A road profiler's laser and two inclinometers must keep their alignment to each other. This part carries them under a folded sheet lid.

Datum: the lid's front inner corner; x across, y backward.
- Lid: flat underside, M4 screws from above at (106, 61), (106, 261), (30, 16), (30, 261).
- Laser hanger: a 10 mm plate on edge along y, centred at (52.5, 158). Its top edge has M4 threads 30 mm and 4 mm dowels 15 mm either side of centre.
- Inclinometers: 40 mm wide, centred at x = 88, y = 116 and 200. Each takes M4 screws 30 mm either side of its centre and must lie parallel to y.
- Folded tabs leave x = 20 to 118 free.
- Hanging load 13 N. Sag under 0.05 mm.
- 30 a year.

Folded sheet isn't flat enough to align three sensors, so they share one milled 6061 plate and the lid only holds it up. It is 94 x 267 x 8 mm, with 2 mm to spare beside the tabs on each side.

Half of the underside is milled 1 mm deeper, up to a straight shoulder at x = 68. Both inclinometers are pushed against it, which sets them parallel to the track without measuring.

The hanger's screws are countersunk in the top, so the plate lies flat on the lid. One hanger dowel has a reamed hole. The other has a slot that is close across the line of the dowels and free along it, so the spacing may vary but not the direction.

Taken as a beam of 245 mm between its end screws, with a second moment of 3,379 mm⁴, the plate sags about 0.017 mm under 13 N.

The model, in build123d:

```python
"""Sensor plate."""

from collections import namedtuple
from build123d import *

UP = (0, 0, 1)
DOWN = (0, 0, -1)
LOW = (Align.CENTER, Align.CENTER, Align.MIN)
PITCH = {2.5: 0.45, 3: 0.5, 4: 0.7, 5: 0.8, 6: 1, 8: 1.25, 10: 1.5, 16: 1.5}  # M16 is the fine thread
CORE = {2.5: 2.05, 3: 2.5, 4: 3.3, 5: 4.2, 6: 5, 8: 6.8, 10: 8.5, 16: 14.5}
CLEAR = {2.5: 2.9, 3: 3.4, 4: 4.5, 5: 5.5, 6: 6.6, 8: 9}
SINK = {3: 6.8, 4: 9}  # ISO 10642 heads
DOWEL_FIT, DOWEL_SLACK = 0.02, 2  # the second dowel of a pair enters a slot, so much wider and longer than itself
WHEELBASE = 470
TRACK_X = 55.5
FORK_L = 94
FRONT_Y = FORK_L / 2
FRAME_X = -120
FRAME_L = 284
FRAME_Z = 333
FRAME_REAR = 455
LID_W = 138
LID_L = 331
HOOD_H = 124
HOOD = Vector(FRAME_X + FRAME_L - LID_W, FRAME_REAR - LID_L, FRAME_Z - HOOD_H)
SENSOR_SCREWS = [(106, 61), (106, 261), (30, 16), (30, 261)]
SENSOR_X, SENSOR_Y, SENSOR_T = (22, 116), (8, 275), 8
LASER_X, LASER_Y = TRACK_X - HOOD.X, FRONT_Y + WHEELBASE / 2 - HOOD.Y  # on the wheel track, midway between the axles
LASER_W = 36
HANGER_T = 10
HANGER_SCREWS = (-30, 30)
HANGER_DOWELS = (-15, 15)
HANGER_X, HANGER_DOWEL_D = LASER_X + LASER_W / 2, 4
TILT_X = 88
TILT_Y = (LASER_Y - 42, LASER_Y + 42)
TILT_W = 40
TILT_PITCH = 60
TILT_LEDGE = 1  # both inclinometers lie against this milled shoulder, parallel to the track
Bore = namedtuple("Bore", "at along d depth tap tap_depth sink ream", defaults=(0, 0, 0, False))


def plain(d, depth, places, along=DOWN, sink=0, ream=False):
    return [Bore(at, along, d, depth, sink=sink, ream=ream) for at in places]


def tapped(m, depth, places, along=DOWN, blind=False):
    return [Bore(at, along, CORE[m], depth + 3 * PITCH[m] * blind, m, depth) for at in places]


def drill(holes):
    """Cuts a table of holes into the part that is being built."""
    for hole in holes:
        with Locations(facing(hole.at, hole.along)):
            Cylinder(hole.d / 2, hole.depth, align=LOW, mode=Mode.SUBTRACT)
            if hole.tap:
                Cylinder(hole.tap / 2, hole.tap_depth, align=LOW, mode=Mode.SUBTRACT)
            if hole.sink:
                Cone(hole.sink / 2, hole.d / 2, (hole.sink - hole.d) / 2, align=LOW, mode=Mode.SUBTRACT)


def slab(xs, ys, zs, mode=Mode.ADD):
    with Locations((sum(xs) / 2, sum(ys) / 2, sum(zs) / 2)):
        Box(abs(xs[1] - xs[0]), abs(ys[1] - ys[0]), abs(zs[1] - zs[0]), mode=mode)


def both(size):
    return -size / 2, size / 2


def facing(at, way=UP):
    return Location(Plane(tuple(at), z_dir=way))


def dowel_slot(d, at):
    """Close across the line of two dowels, and free along it (y), so that their distance may scatter."""
    with BuildSketch(Plane(at)) as slot:
        SlotOverall(d + DOWEL_SLACK, d + DOWEL_FIT, rotation=90)
    return slot.sketch


TILT_SCREWS = [(TILT_X, y + dy) for y in TILT_Y for dy in both(TILT_PITCH)]
SENSOR_HOLES = tapped(4, SENSOR_T, [(x, y, SENSOR_T) for x, y in SENSOR_SCREWS + TILT_SCREWS])
SENSOR_HOLES += plain(CLEAR[4], SENSOR_T, [(HANGER_X + HANGER_T / 2, LASER_Y + y, SENSOR_T) for y in HANGER_SCREWS], sink=SINK[4])
SENSOR_HOLES += plain(HANGER_DOWEL_D, SENSOR_T, [(HANGER_X + HANGER_T / 2, LASER_Y + HANGER_DOWELS[0], SENSOR_T)], ream=True)
SENSOR_SLOT = (HANGER_X + HANGER_T / 2, LASER_Y + HANGER_DOWELS[1], 0)

with BuildPart() as plate:
    slab(SENSOR_X, SENSOR_Y, (0, SENSOR_T))
    fillet(plate.edges().filter_by(Axis.Z), 4)
    slab((TILT_X - TILT_W / 2, SENSOR_X[1]), SENSOR_Y, (0, TILT_LEDGE), Mode.SUBTRACT)
    drill(SENSOR_HOLES)
    extrude(dowel_slot(HANGER_DOWEL_D, SENSOR_SLOT), amount=SENSOR_T, mode=Mode.SUBTRACT)

result = plate.part
```
